- Fixed front part of a robot joint: it holds the output bearing and the strain wave gear's outer ring on one axis.
- Datum: the joint's output face, depth inward.
- Bearing: outer ring 65 x 10 mm, depth 8 to 18, sold up to 0.075 mm under width. A retainer plate lies on it from depth 8 to 6, with twelve M3 screws on a 73 mm circle reaching depth 16.
- Gear ring: face at depth 42, 67 mm pilot 1.5 high, twelve M4 screws on a 75 mm circle reaching 9 mm past that face.
- A flexing cup, 62.5 mm across, turns inside from depth 24.
- Arm casting: 96.4 mm bore down to a ledge at depth 12, then 85.6 mm. Twelve M3 threads on a 90.5 mm circle; a 3 mm dowel at radius 45.25.
- Loads: 157 N m peak torque, 85 N m tilting.
- 200 a year.

Twelve M4 threads carry the joint's torque by clamping: 157 / 0.0375 / 12 = 350 N each, which at a friction of 0.15 takes 2.3 kN of preload. With only 9 mm of thread in a thin wall, I use 7075-T6 and turn the ring from bar.

The 96.36 mm flange centres the part in the casting and rests on its ledge. The gear's 67 mm pilot bore is turned in the same chucking; the bearing's seat follows in soft jaws bored to suit. The pilot bore runs on past the flexing cup with 2.25 mm to spare all round.

The bearing seat is 9.85 mm deep, so the outer ring stands 0.15 mm out. Even a ring 0.075 mm under width is then still clamped by the retainer. A shoulder of 60 mm bore, 4 mm thick, backs the ring.

The retainer's threads end more than 10 mm short of the gear's, so neither weakens the other's wall.

The model, in CadQuery:

```python
"""Gear housing 25."""

import cadquery as cq

CLEAR = {2.5: 2.9, 3: 3.4, 4: 4.5, 5: 5.5, 6: 6.6, 8: 9}

# z = 0 is the joint core's output face, and the core lies below.
flange = 96.4
mount_pcd = 90.5
mount_count = 12
body = 85
roller = (40, 65, 10, 52, 3.8)  # the crossed roller bearing: bore, outside, width, rollers' circle, roller
clamp_t = 2  # of the plate on its inner ring
keep_pcd = 73  # the screws of the retainer on its outer ring
keep_m = 3
keep_count = 12
keep_screw = 10
gear_w = 10
gear_pilot = 67
gear_pcd = 75  # the circular spline's screws, as in the catalogue
gear_m = 4
gear_count = 12
gear_screw = 25
cup_l = 22
bearing = ("6805", 25, 37, 7, 28.8)  # name, bore, outside, width, inner ring
seal = (32, 4)  # outside, width

seat_z = -12
flange_top = -6
race_top = -8
race_end = race_top - roller[2]
boss_z = race_end - clamp_t
gear_z = boss_z - cup_l
case_z = gear_z - gear_w
front_z = case_z - seal[1]
split_z = front_z - bearing[3]
gear_head_z = split_z + gear_m + 1

DOWEL_SLIP = 3.05
GEAR_START = 15
RETAINER_T = flange_top - race_top
OUTER_NIP = 0.15  # the output bearing's outer ring stands out of its seat by more than it is sold under width

keep_thread = keep_screw - RETAINER_T + 1
gear_thread = gear_head_z + gear_screw + 1.5


def make_gear_housing():
    """Holds the output bearing and the circular spline on one axis; its flange is the core's pilot in the barrel."""
    top = race_top - OUTER_NIP
    seat = roller[1] / 2 + 0.01
    shoulder = round(0.6 * roller[1] + 0.4 * roller[3]) / 2
    pilot = gear_pilot / 2
    ledge = race_end - 4
    rim = flange / 2 - 0.02
    edge = 0.4

    # Half section (r, z), with its square outer corners broken by edge
    housing = (
        cq.Workplane("XZ")
        .polyline([
            (seat + edge, top), (seat, top - edge),
            (seat, race_end), (shoulder, race_end),
            (shoulder, ledge), (pilot, ledge),
            (pilot, gear_z + edge), (pilot + edge, gear_z),
            (body / 2 - edge, gear_z), (body / 2, gear_z + edge),
            (body / 2, seat_z),
            (rim - edge, seat_z), (rim, seat_z + edge),
            (rim, top - edge), (rim - edge, top),
        ])
        .close()
        .revolve(360, (0, 0, 0), (0, 1, 0))
    )

    mount_holes = (
        cq.Workplane("XY", origin=(0, 0, seat_z))
        .polarArray(mount_pcd / 2, 180 / mount_count, 360, mount_count)
        .circle(CLEAR[3] / 2)
        .extrude(top - seat_z)
    )
    clock_hole = (
        cq.Workplane("XY", origin=(0, 0, seat_z))
        .center(mount_pcd / 2, 0)
        .circle(DOWEL_SLIP / 2)
        .extrude(top - seat_z)
    )
    keep_holes = (
        cq.Workplane("XY", origin=(0, 0, race_top - keep_thread))
        .polarArray(keep_pcd / 2, 360 / mount_count, 360, keep_count)
        .circle(keep_m / 2)
        .extrude(top - (race_top - keep_thread))
    )
    gear_holes = (
        cq.Workplane("XY", origin=(0, 0, gear_z))
        .polarArray(gear_pcd / 2, GEAR_START, 360, gear_count)
        .circle(gear_m / 2)
        .extrude(gear_thread - gear_z)
    )
    return housing.cut(mount_holes).cut(clock_hole).cut(keep_holes).cut(gear_holes)


result = make_gear_housing()
```
